This cover hides the neck of a guide robot and keeps fingers from the gears that tilt its head; it turns with the neck, 45° each way. From the neck axis and the top of the turntable it stands on, there are M4 threads 90 mm to each side and 60 mm front and back, and the tilt axis runs left to right 110 mm up and 30 mm behind; the mechanism there is 132 mm wide. The head's underside is 69 mm up when level and rises at 30° from 41 mm behind the neck axis, with an opening 146 mm wide from 45 mm ahead to 97 mm behind, and its front tilts up by 30°; below, the drum turns in a 286 mm hole in the torso's sloping cover, which lies between 3 mm above the turntable and 19 mm below it. Two a year, indoors, within visitors' reach.

The gap between neck and head changes as the head tilts, so a flat lid cannot close it. A cowl curved about the tilt axis can: the head's opening sweeps round it at a nearly constant distance. Below the head's reach its front and back run straight down to the drum's flat top, because the curve carried on would close in on the mechanism. It is 140 mm wide, which leaves 3 mm at each side of the opening and 2 mm inside its walls to the mechanism. Its front and back reach at least 8 mm into the head at every tilt. At the middle of its sides, where the rim is lowest, only 3 mm remain, but the 3 mm gap beside them admits no finger.

Drum, cowl and four screw pillars are one print in PA12 powder, since two a year cannot carry a mould. Walls are 2 mm, because the turntable bears the head and the drum carries only itself. The body is 277 mm across, 4.5 mm clear of the torso's hole, and reaches 20 mm below the turntable to meet the cover's low rear side. The M4 screws sit deep in the pillars on 4 mm floors. Two raised beads ring the top.

Fingers set the height of the flat top: they need 25 mm between it and the tilting head. The head comes lowest halfway through its tilt, when the edge from which its underside rises passes straight below the tilt axis. That edge lies 41 mm below the axis and 11 mm behind it when level, so 42.4 mm away, and comes down to 67.6 mm above the turntable. A flat top at 63 mm would hide more of the neck but leave only 4.6 mm; one at 44 mm clears the level head by 25 mm, but leaves 23.6 mm at mid-tilt. The flat top therefore lies 42 mm above the turntable, which leaves 25.6 mm.

The model, in FreeCAD:

```python
"""Neck drum.

The origin is on the neck axis at the drum's foot, 20 below the top of the turntable; the front is at -y.
The constants in Y and Z count from the robot's waist axis on its counter.
"""

import math
import FreeCAD as App
import Part
from FreeCAD import Vector

CLEAR = {2: 2.4, 3: 3.4, 4: 4.5, 5: 5.5, 6: 6.6, 8: 9}  # ISO 273 clearance holes
COVER_T = 2
GEAR_W = 8
TILT_RANGE = 30
NECK_Y = 90
NECK_D = 280
NECK_FOOT = 565
NECK_TOP = 627  # a finger's 25 below the tilting head, whose lowest edge comes down to 652.5
NECK_BEADS = (601, 619)
PAN_FLANGE_Z = 571
TURNTABLE_T = 6
PILLARS = (180, 120)
TURNTABLE_Z = PAN_FLANGE_Z + GEAR_W
TILT_Y = 120
TILT_Z = 695
NECK_WINDOW, COWL_FRONT_R, COWL_BACK_R, COWL_LAP = (136, 100), 81, 64, 8  # front and back of the cowl round the drum's window reach at least so far into the head at every tilt
HEAD_FOOT = 654
COWL_FOOT = (-66, 43.5)  # from the tilt axis: here the cowl's front and back run straight down to the flat top


def corners(width, height):
    return [Vector(i * width / 2, j * height / 2, 0) for i in (-1, 1) for j in (-1, 1)]


def drill(d, depth, places):
    """Holes that run down the z of each place."""
    return [Part.makeCylinder(d / 2, depth, p, Vector(0, 0, -1)) for p in places]


def rod(d, z0, z1, at=(Vector(0, 0, 0),)):
    return [Part.makeCylinder(d / 2, z1 - z0, p + Vector(0, 0, z0)) for p in at]


def neck_cowl():
    """About the tilt axis, so the head's window runs close round it and keeps fingers from the gears."""
    tilt = math.radians(TILT_RANGE)
    low, apex = NECK_TOP - TILT_Z, (HEAD_FOOT + COWL_LAP - TILT_Z) / math.cos(tilt)

    def side(x, y, r):
        """Foot, start of the arc, its middle, and its end on the slanting rim."""
        foot = Vector(x, y, low)
        start = Vector(x, y, -math.sqrt(r**2 - y**2))
        reach = -apex * math.sin(tilt) + math.sqrt(r**2 - (apex * math.cos(tilt))**2)
        end = Vector(x, math.copysign(reach * math.cos(tilt), y), apex + reach * math.sin(tilt))
        angle = (math.atan2(start.z, abs(start.y)) + math.atan2(end.z, abs(end.y))) / 2
        middle = Vector(x, math.copysign(r * math.cos(angle), y), r * math.sin(angle))
        return foot, start, middle, end

    solids = []
    for wall in (0, COVER_T):
        half = NECK_WINDOW[0] / 2 + COVER_T - wall
        front = side(-half, COWL_FOOT[0] + wall, COWL_FRONT_R - wall)
        back = side(-half, COWL_FOOT[1] - wall, COWL_BACK_R - wall)
        notch = Vector(-half, 0, apex)
        wire = Part.Wire([
            Part.LineSegment(front[0], back[0]).toShape(),
            Part.LineSegment(back[0], back[1]).toShape(),
            Part.Arc(back[1], back[2], back[3]).toShape(),
            Part.LineSegment(back[3], notch).toShape(),
            Part.LineSegment(notch, front[3]).toShape(),
            Part.Arc(front[3], front[2], front[1]).toShape(),
            Part.LineSegment(front[1], front[0]).toShape(),
        ])
        solids.append(Part.Face(wire).extrude(Vector(2 * half, 0, 0)))
    return solids[0].cut(solids[1])


height, seat = NECK_TOP - NECK_FOOT, TURNTABLE_Z + TURNTABLE_T - NECK_FOOT
drum = rod(NECK_D - 3, 0, height)[0]
drum = drum.makeFillet(2, [e for e in drum.Edges if e.CenterOfMass.z > height - 0.01])
drum = drum.fuse([Part.makeTorus(NECK_D / 2 - 3, 3, Vector(0, 0, z - NECK_FOOT)) for z in NECK_BEADS]).removeSplitter()
drum = drum.cut(rod(NECK_D - 3 - 2 * COVER_T, 0, height - COVER_T))
drum = drum.fuse(rod(12, seat, height - COVER_T, corners(*PILLARS))).removeSplitter()
tops = [p + Vector(0, 0, height) for p in corners(*PILLARS)]
drum = drum.cut(drill(8, height - seat - 4, tops))
drum = drum.cut(drill(CLEAR[4], height, tops))

# the tilt's plates and the cables pass here
window = Part.makeBox(*NECK_WINDOW, COVER_T, Vector(-NECK_WINDOW[0] / 2, TILT_Y - NECK_Y - 10 - NECK_WINDOW[1] / 2, height - COVER_T))
window = window.makeFillet(10, [e for e in window.Edges if e.BoundBox.ZLength > COVER_T / 2])
drum = drum.cut(window)
drum = drum.fuse(neck_cowl().translated(Vector(0, TILT_Y - NECK_Y, TILT_Z - NECK_FOOT))).removeSplitter()

result = drum
Part.show(result)
```
